Light top half of a toy quadcopter's body, 200,000 a year. Datum: centre of the seam; z up, x across the craft, y to its rear, u along four diagonal arms, v across them.

- Lower rim: half-width 26 at u 26, 9.3 at u 91; radius 15.2 about u 116. Tongues 2 high rise inside it.
- 1.4 mm screws from below: u/v 68/±9.9, 98.3/±6.7, 128.5/0; x ±31.8, y ±33.4.
- Drives: each on a carrier, whose ears are to be held down at z 0, on pins 1.4 × 2.5 high at 115/±12.5 and by the screws at 98.3/±6.7; 6 mm tower at u 115 to z 15.7; 7 mm motor at u 103.75 in a 9 mm sleeve, top z 14.5, lift under 0.5, giving off 2 W.
- Lamp boards, top z −3.8: hold down at u 65.2 and 92.2.
- Propeller guards: seat z 8.1; pegs 1.8 × 3 at 120.5/±7.3; screw at 128.5/0.
- Electronics and leads reach z 14.5; at each motor's tail its leads loop up to z 15.9. Switch lever, 2 × 1.5, slides 2 across the rear at z 1.5.
- Blades sweep above z 21.8 beyond u 47.

Low mass and 200,000 a year point to one ABS moulding with a 0.9 mm wall, parted at the seam. The skin's 3° draft lets it leave the mould. A low dome stiffens the middle, and the four arms fill alike from a gate on top of it.

Bosses 3 mm across with 1.1 mm pilots take the screws. Most are drawn out into the wall beside them. Tubes with flared mouths drop over the drive pins and hold the drives down.

Each motor's tail gets a hood to z 17.5, 4.3 mm under the blades. It is open toward the rotor for sleeve and tower. Two stops inside leave the motor 0.3 mm of lift, and side slots let its heat out. Slanted slots in the arms' flanks open the body too.

Posts reach down to the lamp boards. Sockets 2 mm across take the guard pegs, and the tip boss is open right through, so one screw enters from below and the guard's from above.

CAD program (build123d, mm):

```python
"""Upper shell."""

import functools
import math
from build123d import *

SEAM = 41.5  # above the floor
ROTOR_U = 115
POD_U = 116
ARM_ANGLES = {"front left": 225, "front right": 315, "rear right": 45, "rear left": 135}
WALL = 0.9
DRAFT = 0.6
SKIN_DRAFT = 3
RIBS = [
    (0, 26, 26, 17.8, 14.5, 0.69, 0.72),
    (7, 31, 21.8, 17.7, 14.5, 0.66, 0.72),
    (18, 37, 18.7, 17.3, 14.5, 0.62, 0.72),
    (31, 43.5, 16.6, 16.5, 14.4, 0.58, 0.71),
    (43, 50, 15.3, 15.3, 14.1, 0.56, 0.7),
    (53, 56.5, 14.3, 14.1, 13.4, 0.56, 0.68),
    (63, 64.5, 13.2, 12.9, 11, 0.57, 0.66),
    (73, 73, 12, 11.6, 9.6, 0.58, 0.66),
    (83, 83, 10.5, 10.3, 8.7, 0.59, 0.66),
    (91, 91, 9.3, 9.3, 8, 0.6, 0.66),
    (97, 97, 9.5, 8.8, 7.8, 0.6, 0.66),
    (103, 103, 11.6, 8.4, 7.8, 0.63, 0.68),
    (108, 108, 13.7, 8.2, 8, 0.68, 0.72),
    (112, 112, 14.8, 8.1, 8.1, 0.71, 0.74),
    (POD_U, POD_U, 15.2, 8.1, 8.1, 0.72, 0.75),
]
CANOPY_R, CANOPY_FOOT, CANOPY_TOP = 29.5, 9, 21.8
HOOD_U, HOOD_R, HOOD_FOOT, HOOD_TOP, HOOD_MOUTH, HOOD_DRAFT = 104.3, 6.4, 4, 17.5, 106.6, 2
HOOD_SLOT_U, HOOD_SLOT_W, HOOD_SLOT_TOP = 103, 1.3, 12.3
FAIRING = [(88, 3.5, 9.2), (93, 5, 9.4), (97, 6, 10.6), (101, 5.6, 13)]  # the arm's blend up to the hood: u, half width, top
VENT_W, VENT_PITCH = 1.3, 3.4
TOP_VENTS = dict(u=47.6, v=11.7, drift=-0.45, slant=112, count=4, floor=4.2)
PILOT_D = 1.1
BOSS_D = 3
PILOT_DEPTH = 4.3
TIP_SCREW_U = 128.5
ARM_SCREWS = [(68, 9.9, 90), (68, -9.9, -90), (TIP_SCREW_U, 0, 0)]  # u, v, way to the wall
CARRIER_SCREWS = [(98.3, 6.7, 110), (98.3, -6.7, -110)]  # shell screws that also clamp the carrier's two tail ears
LEAD_IN = 0.3
MODULE = 0.3
GEAR_TEETH = 64
PINION_TEETH = 11
CENTRES = MODULE * (GEAR_TEETH + PINION_TEETH) / 2
MOTOR_U = ROTOR_U - CENTRES
MOTOR_D = 7
MOTOR_L = 20
MOTOR_Z = -5.5
MOTOR_LIFT = 0.3
TOWER_D = 6
EAR_V = 12.5
PIN_D = 1.4
PIN_TOP = 2.5
PIN_PLAY = 0.25
GUARD_SEAT = 8.1
GUARD_PEG = (120.5, 7.3)
GUARD_PEG_D = 1.8
GUARD_PEG_L = 3
SKID_HEEL, SKID_HEADING, SKID_LEAN = (35, 35.4), 32, 10
SKID_TOP = SEAM - 14.7
SKID_PEG_AT = -1
LENS_U = 78.7
LENS_SEAT = -5.5
LAMP_POST_SPAN = 27
LAMP_POST_D = 1.9
BOARD_T = 0.8
LAMP_Z = LENS_SEAT + WALL
BOARD_Z = 3.3
SWITCH_AT, SWITCH_BODY, SWITCH_LEVER = (0, 33.1), (8.5, 3.5, 3.7), (2, 4, 1.5)  # right-angle slide switch; its lever stands out of the rear waist
SWITCH_TRAVEL = 2
ARMS = [Rot(0, 0, angle) for angle in ARM_ANGLES.values()]
CORNERS = [(-1, -1), (1, -1), (1, 1), (-1, 1)]  # in the order of the arms
CUT = Mode.SUBTRACT


def tan(degrees):
    return math.tan(math.radians(degrees))


def polar(radius, degrees, z=0):
    return Vector(radius * math.cos(math.radians(degrees)), radius * math.sin(math.radians(degrees)), z)


def pin(x, y, d, tip, root, draft=DRAFT):
    """A round pin or hole along z, d across at its tip and wider toward its root."""
    plane = Plane((x, y, tip), x_dir=(0.6, 0.8, 0), z_dir=(0, 0, root - tip))
    length = abs(root - tip)
    return Solid.make_cone(d / 2, d / 2 + length * tan(draft), length, plane) if draft else Solid.make_cylinder(d / 2, length, plane)


def funnel(x, y, d, mouth, way):
    """The lead-in of a hole that runs from its mouth up (1) or down (-1)."""
    return pin(x, y, d - 0.1, mouth + way * (LEAD_IN + 0.07), mouth - way * 0.1, 35)


def block(x0, x1, y0, y1, tip, root, draft=DRAFT):
    """A rib or pocket along z, of these sizes at its tip and wider toward its root."""
    grow = abs(root - tip) * tan(draft)
    rims = [Wire.make_polygon([(x0 - g, y0 - g, z), (x1 + g, y0 - g, z), (x1 + g, y1 + g, z), (x0 - g, y1 + g, z)]) for z, g in ((tip, 0), (root, grow))]
    return Solid.make_loft(rims, ruled=True)


def pear(r0, r1, span, tip, root, draft=DRAFT):
    """A drafted prism along z over two circles, r0 at the origin and r1 at x = span, and their tangents."""
    grow, lean = abs(root - tip) * tan(draft), math.degrees(math.acos((r0 - r1) / span))
    a, b = polar(r0 + grow, lean), Vector(span, 0) + polar(r1 + grow, lean)
    with BuildPart() as prism:
        with BuildSketch():
            with BuildLine():
                Line((a.X, -a.Y), (b.X, -b.Y))
                ThreePointArc((b.X, -b.Y), (span + r1 + grow, 0), b)
                Line(b, a)
                ThreePointArc(a, (-r0 - grow, 0), (a.X, -a.Y))
            make_face()
        extrude(amount=abs(root - tip), taper=draft)
    return Location((0, 0, root), (0 if tip > root else 180, 0, 0)) * prism.part.solid()


def tied_boss(x, y, way, d, tip, root):
    """A boss that is drawn out into the wall beside it."""
    return Location((x, y, 0), way) * pear(d / 2, d / 2, d / 2 + 1, tip, root)


def on_arms(*shapes):
    return [arm * shape for arm in ARMS for shape in shapes]


def at_corners(point):
    return [(sx * point[0], sy * point[1]) for sx, sy in CORNERS]


def inside(side, shapes):
    """Bosses and ribs, trimmed to end within the wall of that shell."""
    with BuildPart() as trimmed:
        add(shapes)
        add(hull(side, WALL / 2), mode=Mode.INTERSECT)
    return trimmed.part


def rib_curve(k, side, inset):
    """One rib of the skin, from the crest to the seam."""
    crest, u, v, *_ = row = RIBS[k]
    column = 3 if side > 0 else 4
    before, after = RIBS[max(k - 1, 0)], RIBS[min(k + 1, len(RIBS) - 1)]
    between = 0 < k < len(RIBS) - 1
    slope = (after[column] - before[column]) / (after[0] - before[0]) if between else 0
    along = (Vector(after[1] - before[1], after[2] - before[2]) if between else Vector(v, crest - u)).normalized()
    outward, up = Vector(-along.Y, along.X), Vector(0, 0, side)
    high, full = row[column] - inset * math.hypot(1, slope), row[column + 2]
    top, rim = Vector(crest, 0), Vector(u, v) - outward * inset
    reach = (rim - top) * full
    return Edge.make_bezier(top + up * high, top + reach + up * (high + slope * reach.X), rim + (up - outward * tan(SKIN_DRAFT)) * high * full, rim)


@functools.cache
def hull(side, inset=0):
    """The cross above (1) or below (-1) the seam as one solid, inset from the skin."""
    ribs = [rib_curve(k, side, inset) for k in range(len(RIBS))]
    flank = Shell.make_loft([Wire([curve]) for curve in ribs]).face()
    pod = Face.revolve(ribs[-1], 90, Axis((POD_U, 0, 0), (0, 0, -1)))
    faces = on_arms(flank, pod, flank.mirror(Plane.XZ), pod.mirror(Plane.XZ))
    seam = [edge for face in faces for edge in face.edges() if edge.length > 1 and abs((edge @ 0.5).Z) < 1e-4]
    return Solid(Shell([*faces, Face(Wire(seam))]))


def canopy(inset):
    """The low dome in the middle of the upper shell."""
    with BuildPart() as dome:
        Sphere(CANOPY_R - inset, rotation=(0, 90, 0))
        split(bisect_by=Plane.XY)
        scale(by=(1, 1, (CANOPY_TOP - CANOPY_FOOT - inset) / (CANOPY_R - inset)))
    return Pos(0, 0, CANOPY_FOOT) * dome.part


def fairing(inset):
    """The blend from an arm's crest up to the hood."""
    planes = [Plane((u, 0, HOOD_FOOT), x_dir=(0, 1, 0), z_dir=(1, 0, 0)) for u, _, _ in FAIRING]
    arches = [Edge.make_ellipse(half - inset, top - HOOD_FOOT - inset, plane, 0, 180) for (_, half, top), plane in zip(FAIRING, planes)]
    return Solid.make_loft([Wire([arch, Edge.make_line(arch @ 1, arch @ 0)]) for arch in arches])


@functools.cache
def hood(inset, mouth=HOOD_MOUTH):
    """The cover over a motor's tail, open toward the rotor."""
    radius = HOOD_R - inset - (HOOD_TOP - inset - HOOD_FOOT) * tan(HOOD_DRAFT)
    with BuildPart() as cover:
        add(Pos(HOOD_U, 0) * pear(radius, radius, HOOD_R, HOOD_TOP - inset, HOOD_FOOT, HOOD_DRAFT))
        fillet(cover.faces().sort_by(Axis.Z)[-1].edges(), 1.1 - inset)
        split(bisect_by=Plane((mouth, 0, HOOD_TOP), z_dir=(-1, 0, -tan(SKIN_DRAFT))))
    return cover.part


def hood_slots():
    return block(HOOD_SLOT_U - HOOD_SLOT_W / 2, HOOD_SLOT_U + HOOD_SLOT_W / 2, -HOOD_R, HOOD_R, HOOD_SLOT_TOP, HOOD_FOOT)


def vents(u, v, drift, slant, count, floor):
    """A row of slanted slots in each flank of an arm."""
    slot = pear(VENT_W / 2, VENT_W / 2, 5, floor, floor + math.copysign(10, floor), 1)
    return [Location((u + k * VENT_PITCH, s * (v + k * drift), 0), s * slant) * slot for k in range(count) for s in (1, -1)]


def skid_plane():
    """The upright plane of a landing skid's leg, under the body at +x, +y; its x runs outward from the skid's heel."""
    return Plane((*SKID_HEEL, 0), x_dir=polar(1, SKID_HEADING), z_dir=polar(1, SKID_HEADING - 90))


def skid_fixing(back):
    """A point on the foot, so far in from the top of the leg."""
    spot = skid_plane().from_local_coords((-SKID_TOP * tan(SKID_LEAN) - back, 0, 0))
    return spot.X, spot.Y


def guard_pegs():
    return [(GUARD_PEG[0], s * GUARD_PEG[1]) for s in (1, -1)]


def middle_screws():
    """Shell screws above the skids' pegs."""
    return at_corners(skid_fixing(SKID_PEG_AT))


def switch_notch():
    """The lever's way through the upper shell's rim, 0.5 clear all round and open to the seam."""
    half = (SWITCH_LEVER[0] + SWITCH_TRAVEL + 1) / 2
    return block(-half, half, SWITCH_AT[1], SWITCH_AT[1] + 6, BOARD_Z - (SWITCH_BODY[2] - SWITCH_LEVER[2] - 1) / 2, -1, 3)


def guard_holes():
    pegs = [pin(u, v, GUARD_PEG_D + 0.2, GUARD_SEAT - GUARD_PEG_L - 0.3, GUARD_SEAT + 1, 0) for u, v in guard_pegs()]
    return [*pegs, pin(TIP_SCREW_U, 0, PILOT_D, 0, GUARD_SEAT + 1, 0)]


@functools.cache
def make_upper_shell():
    crown, lamp_top, posts = CANOPY_TOP, LAMP_Z + BOARD_T, [LENS_U + s * LAMP_POST_SPAN / 2 for s in (1, -1)]
    with BuildPart() as shell:
        add(hull(1))
        add([canopy(0), *on_arms(fairing(0))])
        add(on_arms(hood(0), pin(TIP_SCREW_U, 0, BOSS_D + 0.4, GUARD_SEAT, 2, 1)))
        add(on_arms(*[pin(u, v, GUARD_PEG_D + 2.2 * WALL, GUARD_SEAT, 5, 1) for u, v in guard_pegs()]))
        add(hull(1, WALL), mode=CUT)
        add([canopy(WALL), switch_notch(), *on_arms(fairing(WALL))], mode=CUT)
        add(on_arms(hood(WALL, HOOD_MOUTH + 0.5), hood_slots()), mode=CUT)
        # opening for the carrier's sleeve and tower
        add(on_arms(Pos(MOTOR_U + 1, 0) * pear(MOTOR_D / 2 + 1.3, TOWER_D / 2 + 0.1, CENTRES - 1, GUARD_SEAT + 1, HOOD_FOOT + 1)), mode=CUT)
        # screw bosses, sockets for the guards' pegs, and the tubes that hold the carriers down
        bosses = [tied_boss(u, v, way, BOSS_D, 0, crown) for u, v, way in ARM_SCREWS + CARRIER_SCREWS]
        bosses += [tied_boss(ROTOR_U, s * EAR_V, s * 90, PIN_D + PIN_PLAY + 2 * WALL, 0, crown) for s in (1, -1)]
        bosses += [pin(u, v, GUARD_PEG_D + 2.2 * WALL, GUARD_SEAT - GUARD_PEG_L - 1.2, GUARD_SEAT + 1) for u, v in guard_pegs()]
        bosses += [pin(u, 0, LAMP_POST_D - 2 * lamp_top * tan(DRAFT), 0, crown) for u in posts]
        middle = [pin(x, y, BOSS_D, 0, crown) for x, y in middle_screws()]
        add(inside(1, on_arms(*bosses) + middle))
        add(on_arms(*[pin(u, 0, LAMP_POST_D, lamp_top, 0) for u in posts]))  # posts on the lamp boards
        stop = block(MOTOR_U - 0.6, MOTOR_U + 0.6, MOTOR_D / 2 - 0.8, HOOD_R - WALL, MOTOR_Z + MOTOR_L + MOTOR_LIFT, HOOD_TOP - WALL + 0.1)
        add(on_arms(stop, stop.mirror(Plane.XZ)))  # stops over the motors' rims
        add(on_arms(*[pin(u, v, PILOT_D, PILOT_DEPTH, -1, 0) for u, v, _ in ARM_SCREWS[:-1] + CARRIER_SCREWS]), mode=CUT)
        add([pin(x, y, PILOT_D, PILOT_DEPTH, -1, 0) for x, y in middle_screws()], mode=CUT)
        add(on_arms(*[pin(ROTOR_U, s * EAR_V, PIN_D + PIN_PLAY, PIN_TOP + 0.4, -1, 0) for s in (1, -1)]), mode=CUT)
        add(on_arms(*[funnel(ROTOR_U, s * EAR_V, PIN_D + PIN_PLAY, 0, 1) for s in (1, -1)]), mode=CUT)
        add(on_arms(*guard_holes(), *vents(**TOP_VENTS)), mode=CUT)
    return shell.part


result = make_upper_shell()
```
